In a two-cell battery tray, a wire has to be joined to each riveted contact. Design the terminal for the wire: 20,000 a year.

Datum: the rivet's axis, on the inside of the tray's end wall.
- The rivet is 3 mm thick, and its 5.8 mm head pinches your part flat against the wall. Allow it no more than 0.5 mm of thickness, because the cell needs the length.
- At two of the four contacts, plastic ribs stand on either side, with 8.4 mm between them.
- The tray's floor is 9.2 mm below the axis. A slot in it, right at the wall, lets the wire out downward.
- The wire is AWG 22, 1.6 mm over its insulation.

It carries 2.5 A at most. The tray is ABS, so nobody may solder near it; the wire goes on first and the rivet afterwards. Contacts get touched by fingers, and the joint should last for years.

It must conduct, take solder and be flat, so I blank it from 0.3 mm brass and nickel plate it against finger marks.

Round the 3.1 mm rivet hole it is 7.4 mm wide. That is more than the rivet's head, so the head bears on metal all round, and where there are ribs it leaves 0.5 mm to each of them.

Below, it narrows to a tail 3.4 mm wide, with a 1.2 mm eye for the stripped wire 6 mm under the rivet. The joint is then clear of the head and right above the slot. The tail ends 7.7 mm down, 1.5 mm above the floor. The wall is right behind the eye, so the wire isn't put through it: the stripped end lies over the eye on the cell's side. Solder may fill the eye but must stay flush at the back, or the tag won't lie flat.

The smallest section is beside the eye: (3.4 - 1.2) x 0.3 = 0.66 mm². The current has only 6 mm to go, so 2.5 A makes a few milliwatts of heat. Corners are rounded, for the die and for fingers.

The part in CadQuery (millimetres):

```python
"""Solder tag. Its lead is soldered on before it is riveted into the tray.

The origin is on the rivet's axis, at the wall; x points down to the tray's floor, z away from the wall.
"""

import cadquery as cq

SIDES = (1, -1)  # signs of y for the outline's two halves
CONTACT = 0.3
CONTACT_W = 7.4
TAG_LENGTH = 6
RIVET_HOLE = 3.1


def blank(outline, thickness):
    """A flat piece through (x, y, corner radius) points."""
    flat = cq.Workplane("XY").polyline([p[:2] for p in outline]).close().extrude(thickness)
    for x, y, r in outline:
        flat = flat.edges(cq.selectors.NearestToPointSelector((x, y, thickness / 2))).fillet(r)
    return flat


TAG_EYE, TAG_TAIL = 1.2, 1.7
TAG_OUTLINE = [(x, s * y, r) for s in SIDES for x, y, r in ((TAG_LENGTH + TAG_TAIL, TAG_TAIL, 1.5), (4.5, TAG_TAIL, 1), (2, CONTACT_W / 2, 2), (-CONTACT_W / 2, CONTACT_W / 2, 3))[::s]]
TAG_HOLES = [((0, 0), RIVET_HOLE), ((TAG_LENGTH, 0), TAG_EYE)]

part = blank(TAG_OUTLINE, CONTACT)
for spot, d in TAG_HOLES:
    part = part.faces(">Z").workplane(origin=(0, 0, CONTACT)).pushPoints([spot]).hole(d)

result = part
```
